Two parallel rods join the carriage of a robot's lift to a tie plate that steadies the tool shaft near its tip. Each runs through a fixed linear ball bushing for 16 mm shafts, 70 mm long, with a stroke of 400 mm. With the lift raised and the bushing's lower end as zero, the carriage's underside is at +552 mm and the tie plate's top face at -117. Both have shallow seats, 4 mm deep, and M8 screws that come from the far side. Under hard sideways acceleration with the lift down, each rod takes about 30 N at the tie plate; a sway of 3 mm is accepted then. The rods pass bushing seals and work in dry indoor air. 400 are needed a year.

Balls run directly on the rod, so its surface must be hard and ground. Bought 16 mm shafting has that already, and nothing is gained by making it.

The length follows from the two faces and their seats: 552 + 117 + 2 x 4 = 677 mm. Each rod is sawn, and its ends are ground to length, since both rods must match for the tie plate to sit square.

Fully down, the tie plate hangs 517 mm below the bushing. 30 N there bends the rod by 2.1 mm at about 39 MPa, inside the 3 mm allowed and far from yielding.

Each end is tapped M8, 20 mm deep, in the shaft's softer core. That leaves 4 mm of wall and needs no thread or groove on the running surface. A 0.5 mm chamfer at both ends leads the rod into its seats and past the bushing's seals and balls without damage. Both ends are alike, so a rod cannot be fitted the wrong way round.

The model, in OpenSCAD:

```openscad
/* Guide rod. It stands on z = 0, its lower end, which is 121 mm below the bushing's lower end when the lift is raised.
TIE_H, DECK_TOP and CARRIAGE_H are heights from the bushing's lower end. */

$fn = 96;
eps = 0.01;

// M8 thread
M8_PITCH = 1.25;
M8_CORE = 6.8;
M8_DEPTH = 20;  // of a blind thread

DRILL_POINT = 140;
STROKE = 400;
FORE_H = 115;
ROD_D = 16;
TIE_H = -136;
TIE_T = 19;
ROD_SEAT = 4;
ROD_SCREW = 8;
ROD_CHAMFER = 0.5;
DECK_T = 19.05;
DECK_TOP = FORE_H + DECK_T;
LOW_BUMPER_STROKE = 14;
OVERTRAVEL = 3;
LOW_GAP = OVERTRAVEL + LOW_BUMPER_STROKE + 1;
CARRIAGE_H = DECK_TOP + LOW_GAP + STROKE;

ROD_H = TIE_H + TIE_T - ROD_SEAT;
ROD_L = CARRIAGE_H + ROD_SEAT - ROD_H;

function drill_tip(d) = d / 2 / tan(DRILL_POINT / 2);

function core_depth(depth, pitch) = depth + 3 * pitch;

// A blind tapped hole, sunk down from z = 0.
module tapped(d, core, depth, pitch) {
    end = core_depth(depth, pitch);
    rotate_extrude()
        polygon([
            [0, eps],
            [d / 2, eps],
            [d / 2, -depth],
            [core / 2, -depth],
            [core / 2, -end],
            [0, -end - drill_tip(core)]
        ]);
}

// A round bar on z = 0 with both ends chamfered.
module chamfered_bar(d, h, c) {
    rotate_extrude()
        polygon([
            [0, 0],
            [d / 2 - c, 0],
            [d / 2, c],
            [d / 2, h - c],
            [d / 2 - c, h],
            [0, h]
        ]);
}

module rod() {
    difference() {
        chamfered_bar(ROD_D, ROD_L, ROD_CHAMFER);
        rotate([180, 0, 0])
            tapped(ROD_SCREW, M8_CORE, M8_DEPTH, M8_PITCH);
        translate([0, 0, ROD_L])
            tapped(ROD_SCREW, M8_CORE, M8_DEPTH, M8_PITCH);
    }
}

rod();
```
